This part carries a print head across the paper at 600 mm/s, pulled with up to 33 N, for at least 250 mm between buffers 310 apart. Positions are (x,y,z) from its 12 mm shaft's centre, y toward the exit.

- Shaft: two bronze bushes, 12 x 16 x 12, set in retaining adhesive.
- Guide bar, 8 mm, at (0,0,38): slip-on wear pad; leaf spring and cable arm on screws at (±5.5,11.4,14).
- Head, up to 120 °C: flange on z 0, 14 mm square nose at (0,32), screws at (±12.5,49).
- Belt, pitch 2, 6 wide: (0,-26.6,4.6).
- Ribbon cartridge, 43.6 wide: floor z 9, 3 mm trunnions at (32,11) in y,z, 3.2 peg holes at (±19,92). Lifts out by hand.
- Ribbon gears, 5 mm journals: (±9.6,80); a third floats ±3.6 at y 94.8.
- Guard foil under the head: lands at y 11 to 18, z -13.5; 1.7 peg holes at (±12.6,14.4), screws at (±17.7,14.4).
- Home sensor slot: y -17, z 7 to 14.

3,000 a year.

So many small seats in fixed relation call for one moulding. Glass-filled PA6 is stiff and stands the head's heat.

The body is 50 mm wide, which leaves 260 mm of travel. The bushes sit at its very ends, 38 apart between centres. The belt pulls 26.6 mm behind the shaft, and the mass that it speeds up, most of it the head, lies about 32 in front. So at 33 N each bush takes 33 x (26.6 + 32) / 38 = 51 N sideways. On 12 x 12 mm of bronze that is 0.35 N/mm², which is little.

A 3 mm deck with ribs 4.5 deep carries the head, and a square opening locates its nose. The belt drops into a comb of six teeth against a plain jaw, so it needs no clamp.

A prong, 16 x 3 and stiffened by two ribs, takes the wear pad. Saddles hold the cartridge's trunnions, and hooks with sloped barbs let it go at a pull. Three journal seats are moulded in, one of them a slot for the floating gear. Two lugs under the deck carry the foil, and a 1.5 mm vane on top of it passes the home sensor.

The part in CadQuery (millimetres):

```python
"""Carriage, placed as in the printer: the shaft's centre lies at y 62, z 134."""

import math
import cadquery as cq

WIDTH = 384
DRAFT = 0.6
SHUT_OFF, RIB_ROOT = 3, 0.6  # lean of edges along which a mould's halves meet; radius at the root of ribs and bosses
PILOT = 2.4
BOSS_D = 6
BEAM_Y = 29
MODULE = 0.8
PINION_Z = 16
SPINDLE_Z = 24
PRINT_Y = 94
BAR_D = 8
SHAFT = (62, 134)
TOP_BAR = (62, 172)
CARRIAGE_W = 50
DECK_Z, DECK_END, HEAD_SEAT, RIBBON_WAY = SHAFT[1], 161.5, (17.3, 115.5), (22.3, 84, 128)  # the ribbon lifts out between the head's seat and the deck's rails
CARRIAGE_BUSH, CARRIAGE_BOSS = (12, 16, 12), 21
HEAD_SCREWS = [(-12.5, 111), (12.5, 111)]
FORK_Z = 148
FORK_SCREWS = [(-5.5, 73.4), (5.5, 73.4)]
PRONG_W = 16
PRONG_T = 3
PRONG_TOP = 180.8
SLIDER_WALL = 1.5
SLIDER_Z = 166
BELT_Z = 138.6
BELT_W = 6
BELT_PITCH = 2
PULLEY_TEETH = 20
PULLEY_R = PULLEY_TEETH * BELT_PITCH / (2 * math.pi)
SPINDLE_Y = 142
RIBBON_Z = 143
RIBBON_PEGS = [(-19, 154), (19, 154)]
RIBBON_FLOAT = 7.2
RIBBON_JOURNAL = 5
RIBBON_X = 21.8
RIBBON_H = 14
RIBBON_HOOK_Y, RIBBON_BARB, BARB_SLOPE = (118, 127), 0.7, 35
TRUNNION = (PRINT_Y, 145)
TRUNNION_D = 3
RIBBON_SLANT = 50
RIBBON_CATCH = RIBBON_Z + RIBBON_H + 0.1
MASK_LUG_X, MASK_LUG_Y, MASK_LUG_Z, MASK_PEG = (11, 21), (73, 80), (114, 120.5), 1.6  # the two lugs under the deck that carry the mask
MASK_PEGS, MASK_SCREWS = [[(s * x, 76.4) for s in (-1, 1)] for x in (12.6, 17.7)]
VANE_Y = 45


def polar(centre, radius, degrees):
    return (centre[0] + radius * math.cos(math.radians(degrees)), centre[1] + radius * math.sin(math.radians(degrees)))


def shut_off(height):
    """How far an edge of that height leans where a mould's halves meet."""
    return height * math.tan(math.radians(SHUT_OFF))


def mesh(teeth, mate):
    """Centre distance of two gears."""
    return MODULE * (teeth + mate) / 2


SPINDLE, RIBBON_IDLER = [(s * mesh(SPINDLE_Z, SPINDLE_Z) / 2, SPINDLE_Y) for s in (-1, 1)]
RIBBON_PINION = (-RIBBON_FLOAT / 2, SPINDLE_Y + math.sqrt(mesh(PINION_Z, SPINDLE_Z) ** 2 - (SPINDLE[0] + RIBBON_FLOAT / 2) ** 2))


def at_x(x):
    """Workplane with y to the right and z up; it faces +x."""
    return cq.Workplane("YZ", origin=(x, 0, 0))


def at_y(y):
    """Workplane with x to the right and z up; it faces -y."""
    return cq.Workplane("XZ", origin=(0, y, 0))


def at_z(z):
    return cq.Workplane("XY", origin=(0, 0, z))


def rect(u0, u1, v0, v1, r=0):
    sketch = cq.Sketch().push([((u0 + u1) / 2, (v0 + v1) / 2)]).rect(abs(u1 - u0), abs(v1 - v0)).reset()
    if r:
        sketch = sketch.vertices().fillet(r).reset()
    return sketch


def window(centre, w, h, r=0):
    return rect(centre[0] - w / 2, centre[0] + w / 2, centre[1] - h / 2, centre[1] + h / 2, r)


def discs(d, *centres):
    return cq.Sketch().push(list(centres)).circle(d / 2).reset()


def outline(*corners):
    """A polygon; a third number rounds that corner."""
    sketch = cq.Sketch().face(cq.Wire.makePolygon([cq.Vector(c[0], c[1], 0) for c in corners], close=True))
    for u, v, r in [c for c in corners if len(c) > 2 and c[2]]:
        sketch = sketch.reset().vertices(cq.selectors.NearestToPointSelector((u, v, 0))).fillet(r)
    return sketch.reset()


def symmetric(corners):
    """The corners of the right half, followed by those of the left half."""
    return [*corners, *[(-c[0], *c[1:]) for c in corners[::-1]]]


def prism(plane, sketch, depth, draft=0, root=0):
    """The sketch drawn out from the plane, backward if depth is negative, narrowing by the draft; root is a radius, for level planes."""
    body = plane.placeSketch(sketch).extrude(depth, taper=draft)
    if root:
        z, reach = plane.plane.origin.z, WIDTH / 2
        plate = at_z(z).rect(2 * WIDTH, 2 * WIDTH).extrude(-math.copysign(1, depth))
        foot = cq.selectors.BoxSelector((-reach, -reach, z - 0.01), (reach, reach, z + 0.01))
        body = body.union(plate).edges(foot).fillet(root).cut(plate)
    return body


def pilots(plane, centres, depth):
    """Cored holes for tapping screws."""
    return prism(plane, discs(PILOT, *centres), depth, 0.55)


BELT_RUN = BEAM_Y + PULLEY_R  # pitch line of the run that the carriage grips
BELT_BACK, BELT_LAND, BELT_INNER = 0.38, 0.25, 1  # GT2: its back, its lands and its teeth's tips, from the pitch line


def under_barb(s):
    """The hook's inner face, from the deck up to the barb's tip; it slopes, so that a pull spreads the hook."""
    face, tip = RIBBON_WAY[0] - 0.25, RIBBON_X - RIBBON_BARB
    return [(s * RIBBON_WAY[0], DECK_Z), *[(s * x, RIBBON_CATCH + (RIBBON_X - x) / math.tan(math.radians(BARB_SLOPE))) for x in (face, tip)]]


PRONG_FACE = TOP_BAR[0] - BAR_D / 2 - SLIDER_WALL + (TOP_BAR[1] - DECK_Z) * math.tan(math.radians(DRAFT))


def prong():
    """The fork's fixed prong."""
    return prism(at_z(DECK_Z), window((0, PRONG_FACE - PRONG_T / 2), PRONG_W, PRONG_T), PRONG_TOP - DECK_Z, DRAFT)


def lug_taper(s):
    """A lug and the window over it narrow together, from the deck's top down to the lug's underside."""
    (inner, outer), (rear, front), lean = MASK_LUG_X, MASK_LUG_Y, shut_off(DECK_Z - MASK_LUG_Z[1])
    return prism(at_z(DECK_Z), rect(s * (inner - lean), s * (outer + lean), rear - 5, front + 0.3 + lean), MASK_LUG_Z[0] - DECK_Z, SHUT_OFF)


def lug_window(s, floor):
    """The shaft from the deck's top down to a lug's shelf."""
    return lug_taper(s).intersect(prism(at_z(DECK_Z), rect(0, s * CARRIAGE_W, MASK_LUG_Y[0], PRINT_Y), floor - DECK_Z, DRAFT))


def hook_taper():
    """The hooks narrow toward their barbs."""
    return prism(at_z(DECK_Z), rect(-CARRIAGE_W, CARRIAGE_W, *RIBBON_HOOK_Y), 30, SHUT_OFF)


(lug_rear, lug_front), (lug_low, shelf) = MASK_LUG_Y, MASK_LUG_Z
half, (seat_x, seat_y), (way_x, way_from, way_to), under = CARRIAGE_W / 2, HEAD_SEAT, RIBBON_WAY, DECK_Z - 3
side = [(6.5, BELT_RUN - 4, 1), (6.5, SHAFT[0] - 13), (half, SHAFT[0] - 8), (half, DECK_END, 4)]
tips, jaw_top = BELT_RUN - BELT_INNER, BELT_Z + BELT_W / 2 + 2
comb = [rect(-6, 6, tips - 2.4, tips - 0.1), *[window((BELT_PITCH * (k - 2.5), tips), 0.7, 2 * (BELT_INNER - BELT_LAND)) for k in range(6)]]
saddle = polar(TRUNNION, TRUNNION_D / 2 / math.sin(math.radians(45 - RIBBON_SLANT / 2)), RIBBON_SLANT / 2 - 135)


def gear_way(d):
    """The slot in which the ribbon's pinion floats."""
    return cq.Sketch().push([(RIBBON_PINION[0] + RIBBON_FLOAT / 2, RIBBON_PINION[1])]).slot(RIBBON_FLOAT, d).reset()


def deck(depth):
    """The deck's outline with the ribbon's way around the head's seat, drawn down from the deck's top."""
    seat = prism(at_z(DECK_Z), rect(-seat_x, seat_x, SHAFT[0], seat_y, 2), -depth)
    way = prism(at_z(DECK_Z), rect(-way_x, way_x, way_from, way_to), -depth).cut(seat)
    return prism(at_z(DECK_Z), outline(*symmetric(side)), -depth).cut(way)


start, inside, outside = SHAFT[0] + 8, way_x + 0.3, half - 0.5
rail = [(inside, way_to + 1, 1), (inside, start), (outside, start), (outside, DECK_END - 6), (inside, DECK_END - 6), (inside, way_to + 2.8, 1)]
ribs = [outline(*symmetric(rail)), *[rect(s * 8, s * 9.8, start, seat_y - 2) for s in (-1, 1)]]
channel = [(PRONG_W / 2, PRONG_FACE - PRONG_T), (PRONG_W / 2, SHAFT[0] + 3), (PRONG_W / 2 - 2.4, SHAFT[0] + 3), (PRONG_W / 2 - 2.4, PRONG_FACE, 1.2)]

carriage = deck(3)
for rib in ribs:
    carriage = carriage.union(prism(at_z(under), rib, -4.5, DRAFT, root=RIB_ROOT).intersect(deck(10)))
carriage = carriage.union(prong())  # the fork's spring and the head's weight both keep its slider on the top bar
carriage = carriage.union(prism(at_z(DECK_Z), outline(*symmetric(channel)), SLIDER_Z - 1 - DECK_Z, DRAFT))  # two ribs stiffen it

for s in (-1, 1):
    carriage = carriage.union(prism(at_z(DECK_Z), rect(s * way_x, s * half, TRUNNION[0] - 4.5, TRUNNION[0] + 6.5), TRUNNION[1] + 2.5 - DECK_Z, DRAFT))  # saddles for the cartridge's trunnions
    carriage = carriage.cut(prism(at_x(s * way_x), outline((*saddle, 0.8), polar(saddle, 12, RIBBON_SLANT), polar(saddle, 12, 90.6)), s * (half - way_x)))
    foot, root, tip = under_barb(s)  # hooks that hold the cartridge down
    hook = outline(foot, root, tip, (tip[0], tip[1] + 0.4), (s * way_x, tip[1] + 2.6), (s * (way_x + 1.3), tip[1] + 2.6), (s * (way_x + 2), DECK_Z))
    carriage = carriage.union(prism(at_y(RIBBON_HOOK_Y[1]), hook, 10).intersect(hook_taper()))
    carriage = carriage.union(prism(at_x(0), discs(CARRIAGE_BOSS, SHAFT), s * half, DRAFT))

for s, (x, y) in zip((-1, 1), MASK_SCREWS):  # lugs under windows of the deck: the ribbon mask lies on their shelves and against their aprons
    inner, outer = s * (MASK_LUG_X[0] + 0.2), s * (MASK_LUG_X[1] - 0.2)
    apron = prism(at_z(under), rect(0, s * CARRIAGE_W, lug_rear - 2, lug_rear + 0.5), shelf - 2.2 - under, DRAFT)
    carriage = carriage.union(lug_taper(s).intersect(apron))
    carriage = carriage.cut(lug_window(s, shelf))
    carriage = carriage.union(prism(at_z(shelf), rect(inner, outer, lug_rear - 1, lug_front), -2.2))
    boss = (
        at_z(shelf - 2.2)
        .moveTo(inner, lug_front - 1.6)
        .lineTo(2 * x - outer, lug_front - 1.6)
        .lineTo(2 * x - outer, y)
        .threePointArc((x, y - abs(outer - x)), (outer, y))
        .lineTo(outer, lug_front)
        .lineTo(inner, lug_front)
        .close()
        .extrude(lug_low - shelf + 2.2, taper=DRAFT)
    )
    carriage = carriage.union(boss)
    carriage = carriage.cut(prism(at_x(s * MASK_LUG_X[0]), outline((lug_front - 0.7, shelf), (lug_front, shelf - 0.7), (lug_front, shelf)), s * (MASK_LUG_X[1] - MASK_LUG_X[0])))

carriage = carriage.union(prism(at_z(shelf), discs(MASK_PEG, *MASK_PEGS), 1, 3))
carriage = carriage.cut(pilots(at_z(shelf), MASK_SCREWS, lug_low - shelf))
carriage = carriage.union(prism(at_z(DECK_Z), discs(BOSS_D, *FORK_SCREWS), FORK_Z - DECK_Z, DRAFT))
carriage = carriage.cut(pilots(at_z(FORK_Z), FORK_SCREWS, -11))

for s in (-1, 1):
    carriage = carriage.cut(prism(at_x(s * half), discs(CARRIAGE_BUSH[1] - 0.5, SHAFT), -s * half, 0.55))
    carriage = carriage.cut(prism(at_x(s * half), discs(CARRIAGE_BUSH[1] + 0.1, SHAFT), -s * CARRIAGE_BUSH[2]))

for jaw in (*comb, rect(-6, 6, BELT_RUN + BELT_BACK - 0.06, BELT_RUN + BELT_BACK + 2.4)):  # the belt's teeth lie in the comb
    carriage = carriage.union(prism(at_z(DECK_Z), jaw, jaw_top - DECK_Z, DRAFT))
carriage = carriage.cut(prism(at_x(-7), outline((BELT_RUN, jaw_top - 2.2), (BELT_RUN + 1.8, jaw_top), (BELT_RUN - 2.2, jaw_top)), 14))  # lead-in for the belt

carriage = carriage.union(prism(at_z(DECK_Z), window((0, VANE_Y), 12, 1.5), 12, DRAFT, root=0.4))  # vane for the home sensor
carriage = carriage.union(prism(at_z(under), discs(BOSS_D, *HEAD_SCREWS), -5, DRAFT, root=RIB_ROOT))
carriage = carriage.union(prism(at_z(DECK_Z), discs(4.4, *RIBBON_PEGS), RIBBON_Z - DECK_Z, DRAFT, root=RIB_ROOT))
carriage = carriage.union(prism(at_z(RIBBON_Z), discs(2.8, *RIBBON_PEGS), 3))
carriage = carriage.cut(pilots(at_z(DECK_Z), HEAD_SCREWS, -9))

for collar in (discs(8.6, SPINDLE, RIBBON_IDLER), gear_way(8.6)):
    carriage = carriage.union(prism(at_z(under), collar, -3, root=0.3))
for bore in (discs(RIBBON_JOURNAL + 0.2, SPINDLE, RIBBON_IDLER), gear_way(RIBBON_JOURNAL + 0.2)):
    carriage = carriage.cut(prism(at_z(DECK_Z), bore, -9))
carriage = carriage.cut(prism(at_z(DECK_Z), window((0, PRINT_Y), 14.2, 14.2, 1), -3))  # locates the head's nose

result = carriage
```
